- Holds a belt-drive motor, shaft down, over a steel floor plate.
- Datum: motor axis at the plate's top; x points to the driven pulley.
- Motor: 80 mm diameter, 1.2 kg, 0.32 N m. Its face sits at z = 39, with a 22 mm spigot and three M4 threads on a 30 mm radius at 0°, 120° and 240°.
- Its pulley, 31 mm across, hangs between z = 10.5 and 34.5.
- The belt leaves toward +x. Its outer faces are 14 mm either side of the axis at x = 0 and 32 mm at x = 55.
- Floor threads: M8 at (36, ±54). Tools reach them from above only where x exceeds 11.
- Belt tension is set by moving the motor at least 10 mm along x; expect a pull of about 80 N.
- Dry, warm space; 400 a year.

The pulley hangs below the motor and the belt has to get out sideways, so I make a bridge that is open along x. One strip of 2.66 mm DC01 steel, laser cut and folded four times, gives top, legs and feet without welding. It is zinc plated.

The legs stand 76 mm apart inside. The belt is about 64 mm wide where it leaves the bracket, which keeps it 6 mm clear of each leg. The underside of the top is at 36.3 mm, 1.8 mm above the pulley.

The feet run forward to x = 55, so their screws lie where a tool can reach them. Each has a slot 21 mm long and 9 mm wide; an M8 screw can travel 13 mm in it, which covers the tensioning. A 23 mm hole clears the motor's spigot, and three 4.5 mm holes take its screws.

The part in FreeCAD (millimetres):

```python
"""Motor bracket. The motor stands on it shaft down; the feet reach toward +x, where a tool gets at their screws from above."""

import FreeCAD as App
import Part
from FreeCAD import Vector
from math import cos, radians, sin, sqrt

STEEL = 2.66
M4_CLEAR = 4.5
M8_CLEAR = 9
CHASSIS_TOP = 32
MOTOR_D = 80
MOTOR_Z = 71
MOTOR_LEG = 38
MOTOR_FOOT = (36, 54)


def polar(radius, *angles):
    return [(radius * cos(radians(a)), radius * sin(radians(a))) for a in angles]


MOTOR_SCREWS = polar(30, 0, 120, 240)


def outline(x, *corners):
    """A right-angled polygon across the x axis; a third number at a corner is its radius."""
    points = [Vector(x, c[0], c[1]) for c in corners]
    bends = []
    for i, c in enumerate(corners):
        p = points[i]
        radius = c[2] if c[2:] else 0
        back = (points[i - 1] - p).normalize()
        ahead = (points[(i + 1) % len(points)] - p).normalize()
        middle = p + (back + ahead) * (radius * (1 - sqrt(0.5)))
        bends.append((p + back * radius, middle, p + ahead * radius, radius))
    edges = []
    for i, (start, middle, end, radius) in enumerate(bends):
        edges.append(Part.LineSegment(bends[i - 1][2], start).toShape())
        if radius:
            edges.append(Part.Arc(start, middle, end).toShape())
    return Part.Face(Part.Wire(edges))


def slot(x, y, length, width, height):
    """A slot along x, centred on x and y, standing on z = 0."""
    r = width / 2
    a = length / 2 - r
    wire = Part.Wire([
        Part.LineSegment(Vector(x - a, y - r, 0), Vector(x + a, y - r, 0)).toShape(),
        Part.Arc(Vector(x + a, y - r, 0), Vector(x + a + r, y, 0), Vector(x + a, y + r, 0)).toShape(),
        Part.LineSegment(Vector(x + a, y + r, 0), Vector(x - a, y + r, 0)).toShape(),
        Part.Arc(Vector(x - a, y + r, 0), Vector(x - a - r, y, 0), Vector(x - a, y - r, 0)).toShape(),
    ])
    return Part.Face(wire).extrude(Vector(0, 0, height))


def holes(z, points, d, depth=8):
    return [Part.makeCylinder(d / 2, depth, Vector(x, y, z)) for x, y in points]


leg, toe, top = MOTOR_LEG, MOTOR_FOOT[1] + 13, MOTOR_Z - STEEL - CHASSIS_TOP
inside, outside = STEEL, 2 * STEEL  # bend radii
section = outline(
    -MOTOR_D / 2,
    (-toe, 0),
    (-leg, 0, outside),
    (-leg, top, inside),
    (leg, top, inside),
    (leg, 0, outside),
    (toe, 0),
    (toe, STEEL),
    (leg + STEEL, STEEL, inside),
    (leg + STEEL, top + STEEL, outside),
    (-leg - STEEL, top + STEEL, outside),
    (-leg - STEEL, STEEL, inside),
    (-toe, STEEL),
)
bracket = section.extrude(Vector(MOTOR_FOOT[0] + 19 + MOTOR_D / 2, 0, 0))

# slots to tension the belt
cuts = [slot(MOTOR_FOOT[0], y, 21, M8_CLEAR, STEEL) for y in (-MOTOR_FOOT[1], MOTOR_FOOT[1])]
cuts += holes(top, [(0, 0)], 23)
cuts += holes(top, MOTOR_SCREWS, M4_CLEAR)

result = bracket.cut(cuts)
Part.show(result)
```
